When the power fails, a small pin springs up beside a robot joint's motor shaft and stops a toothed brake wheel. Caught at full speed, a tooth strikes it sideways with up to 1.7 kN.

The pin slides in a 5 mm bore in an aluminium housing. Zero is the face round the bore's mouth. The bore is 21 mm deep; a spring 4.5 mm across at its bottom needs 8 mm when the pin is down. The wheel's underside is at 4, and the wheel is 1.5 or 2 mm thick. Its teeth end 2.5 mm short of the pin's axis. With the pin down, 1 mm must stay free below the wheel. A solenoid's 2.5 mm plunger holds it down from above and lets it rise 3.5 mm. The spring gives only 0.4 N at the top, so the pin must be light and slide easily.

Six go into each arm: 24,000 a year.

The teeth end 2.5 mm short of the pin's axis, so a plain pin that slides in the 5 mm bore would miss them. A head 8 mm across overlaps them by 1.5 mm. It is 3 mm high: down, it leaves 1 mm under the wheel; raised by 3.5 mm, it covers the wheel's full thickness. Its underside also stops the pin on the housing.

The shank is 4.92 mm across and 13 mm long, which leaves 8 mm below it for the spring. Raised, 9.5 mm still guide it in the bore.

The blow lands up to 5 mm above the bore's mouth, at the middle of the thicker wheel: 1,700 N × 5 mm on a 4.92 mm shank gives about 730 MPa of bending. Plain soft steel would bend, so I use 23MnB4, hardened to 42 HRC.

A headed pin at 24,000 a year is a fastener maker's job: cold headed in two blows, hardened, and ground on the shank so that the weak spring can lift it.

The part in build123d (millimetres):

```python
"""Brake pin."""

import math
from build123d import *

SEAM_FILLET = 1
PIN_D = 5
PIN_LENGTH = 13
PIN_HEAD_D = 8
PIN_HEAD = 3


def broken(points, edge=0.3):
    """An outline (r, z) with its square outside corners chamfered; a third number is that corner's own chamfer."""
    area = sum(a[0] * b[1] - b[0] * a[1] for a, b in zip(points, points[1:] + points[:1]))
    outline = []
    for before, corner, after in zip(points[-1:] + points[:-1], points, points[1:] + points[:1]):
        at = Vector(*corner[:2])
        u, v = (at - Vector(*before[:2])).normalized(), (Vector(*after[:2]) - at).normalized()
        square = u.cross(v).Z * math.copysign(1, area) > 0.99 and at.X > 0
        size = corner[2] if len(corner) > 2 else edge * square
        outline += [(p.X, p.Y) for p in ((at - u * size, at + v * size) if size else (at,))]
    return outline


def half_section(points, place=Location(), groove=None):
    """The sketch of an outline (r, z), to be revolved about the Z of its place; the corners at the radius groove are rounded."""
    with BuildSketch(Plane(place * Plane.XZ.location)) as sketch:
        with BuildLine():
            Polyline(*points, close=True)
        make_face()
        if groove:
            fillet(sketch.vertices().filter_by(lambda v: abs(v.X - groove) < 0.01), SEAM_FILLET)
    return sketch.sketch


def brake_pin_outline():
    return broken([(0, -PIN_LENGTH), (PIN_D / 2 - 0.04, -PIN_LENGTH), (PIN_D / 2 - 0.04, 0), (PIN_HEAD_D / 2, 0), (PIN_HEAD_D / 2, PIN_HEAD), (0, PIN_HEAD)])


points = brake_pin_outline()

with BuildPart() as piece:
    revolve(half_section(points), Axis.Z)

result = piece.part
```
